This is the floor of a tug's swivelling drive unit: it joins two upright side plates, which carry the motors, to the block that holds the wheel axle. Datum is the centre of its top face, y rearward. The side plates' inner faces are at x = ±76. The left plate runs from y = -147 to 35, the right one from -35 to 147. The axle block, 60 x 66 mm, stands in the middle, with M6 threads in its underside at (±20, ±22).

The motors lie across the unit, 4 mm above the datum. The floor is 26 mm below it, and 15 mm must stay free. At peak torque the chains pull the side plates with 780 N each, 49 mm above the datum, one forward and one rearward. Yearly need: 300.

Only 15 mm is available between the motors and the free space above the floor, so ribs and folded edges have little room. A flat plate of S235, laser-cut, 152 x 294 mm and 6 mm thick, fits between the side plates and is welded to both. It keeps 20 mm over the floor.

The opposite chain pulls try to tip the side plates opposite ways and twist the base. Each gives 780 x 52 = 41 N m about the plate's middle. Over the 182 mm of each side plate's foot that is about 19 MPa of shear.

The full length gives each side plate a weld along its whole foot, although the two are staggered. Four M6 screws hold the axle block from below. They are countersunk, so nothing hangs under the plate to catch on the floor. Zinc plating follows the welding.

The model, in CadQuery:

```python
"""Carrier base. z = 0 is its underside, 6 mm below the brief's datum."""

import cadquery as cq

PLATE = 6
CLEAR = {3: 3.4, 4: 4.5, 5: 5.5, 6: 6.6, 8: 9, 10: 11}  # ISO 273 medium
SUNK = 2.24  # head of an ISO 10642 screw, in diameters
CARRIER_X = 76
CARRIER_L = 147
BLOCK_HOLES = (40, 44)

base = (
    cq.Workplane("XY")
    .box(2 * CARRIER_X, 2 * CARRIER_L, PLATE, centered=(True, True, False))
    .faces("<Z")
    .workplane()
    .rarray(*BLOCK_HOLES, 2, 2)
    .cskHole(CLEAR[6], SUNK * 6, 90)
)

result = base
```
